Outer pivot of a swinging belt case on a sidewalk robot; it also houses the end bearing of the drive shaft that runs through the case.

- Datum: inner face of the case's cover is 0; distances run outward on the pivot axis.
- Cover: 8 mm thick, 28 H7 hole. The pin stays fixed in it.
- Fixed wall outside: flanged polymer bush, bore 25, from 9.5 to 15.5. The pin swings in it by 15° in all.
- Shaft bearing: 24 mm outside, from 0 to 5. Its outer ring must be free to slide endways.
- Beyond it, turning with the shaft: a 17 mm washer to 8 and a screw head to 11.3.
- On its inner side, also turning: a 17 mm ring from 0 to -2, then a 60 mm washer.
- A tyre runs past at 21.
- Bearing load about 270 N. The wheels' 240 N acts at 46, outside both of the case's bushes, whose middles lie at -47.5 and 12.5; the pin's journal therefore takes 240 x 93.5 / 60 = 374 N.
- Spray and road salt; no water may reach the bearing.
- 80 a year.

A bearing inside, a bush outside and a press fit between them, all on one axis, call for a turned piece. Stainless 303 machines freely, but road salt pits it, and a pitted journal would wear the polymer bush. The pin must be turned from 316 instead, which stands salt far better and costs little more time at 80 a year.

The inner end is 28.04 mm, a press fit in the cover. A 32 mm collar, 1.2 mm thick, stops it against the cover and leaves 0.3 mm to the bush's flange. The journal is 24.9 mm and ends at 16, which leaves 5 mm to the tyre.

The bearing seat is bored 24.05 mm, so the outer ring still slides after pressing has closed the bore a little. It is 7 mm deep, with 1.5 mm free beyond the bearing. Behind it a 19 mm hollow clears the washer by 1 mm all round and the screw head by 1.7 mm endways.

The outer end stays closed, 3 mm thick, so no water gets in that way. Journal and hollow leave a wall of about 3 mm.

The model, in FreeCAD:

```python
"""Pivot pin. It is pressed into the case's cover, turns in the outer wall's bush, and holds the drive shaft's end bearing, so that the belts' pull stays within the case.
Z runs outward along the pivot axis from the robot's middle plane; the cover's inner face, the brief's datum, lies at z = 150."""

import math
import FreeCAD as App
import Part
from FreeCAD import Vector

BASE_HALF = 164
CASE_X = 101
COVER_X = 158
JOURNAL_D = 25
BUSH_D = 28
BUSH_FLANGE = 1.5
BUSH_FIT = 0.1
TRUNNION_NECK, PIVOT_ENDS, PIVOT_SEAT, PIVOT_HOLLOW = 32, (149.5, 166), 7, (19, 13.5)      # the collar, across; the pin's ends; the depth of the bearing's seat; the hollow behind it, across and deep. Both depths count from the pin's inner end
END_BEARING = (15, 24, 5)
PIVOT_FIT, FLOATING = 0.04, 0.05           # added on the pivot pin in its cover (s6), and on the seat in which that bearing's outer ring slides (E7, before the pin is pressed in)
OUTER_T = 3
LEAD = 0.5                                 # lead-in chamfer of bores and shaft ends
WALL_X = BASE_HALF - OUTER_T


def turned(*corners):
    """A solid of revolution about Z through corners (r, z)."""
    points = [Vector(r, 0, z) for r, z in corners]
    face = Part.Face(Part.makePolygon(points + points[:1]))
    return face.revolve(Vector(0, 0, 0), Vector(0, 0, 1), 360)


def seats(d, mouth, floor, points=((0, 0),)):
    """Bores along Z, with a lead-in at the mouth."""
    lead = math.copysign(LEAD, floor - mouth)
    seat = turned((0, mouth), (d / 2 + LEAD, mouth), (d / 2, mouth + lead), (d / 2, floor), (0, floor))
    return [seat.translated(Vector(u, v, 0)) for u, v in points]


def shaft(*steps, lead=LEAD):
    """The outline of a turned piece from steps (d, start, end), with a lead-in at both ends."""
    corners = [(d / 2, z) for d, start, end in steps for z in (start, end)]
    (r0, z0), (r1, z1) = corners[0], corners[-1]
    return [(r0 - lead, z0), (r0, z0 + lead), *corners[1:-1], (r1, z1 - lead), (r1 - lead, z1)]


def spun(corners):
    return turned((0, corners[0][1]), *corners, (0, corners[-1][1]))


BUSH_PLAY = 0.3
THRUST = (CASE_X - BUSH_FLANGE - BUSH_PLAY, WALL_X - BUSH_FLANGE - BUSH_PLAY)      # the shoulders that face the flanges of the case's inner and outer bush; the pin has the second
PIVOT_PIN = shaft((BUSH_D + PIVOT_FIT, PIVOT_ENDS[0], COVER_X), (TRUNNION_NECK, COVER_X, THRUST[1]), (JOURNAL_D - BUSH_FIT, THRUST[1], PIVOT_ENDS[1]))

nose = PIVOT_ENDS[0]
pin = spun(PIVOT_PIN)
pin = pin.cut(seats(END_BEARING[1] + FLOATING, nose, nose + PIVOT_SEAT))
pin = pin.cut(Part.makeCylinder(PIVOT_HOLLOW[0] / 2, PIVOT_HOLLOW[1], Vector(0, 0, nose)))      # clears the screw and washer on the shaft's end

result = pin.removeSplitter()
Part.show(result)
```
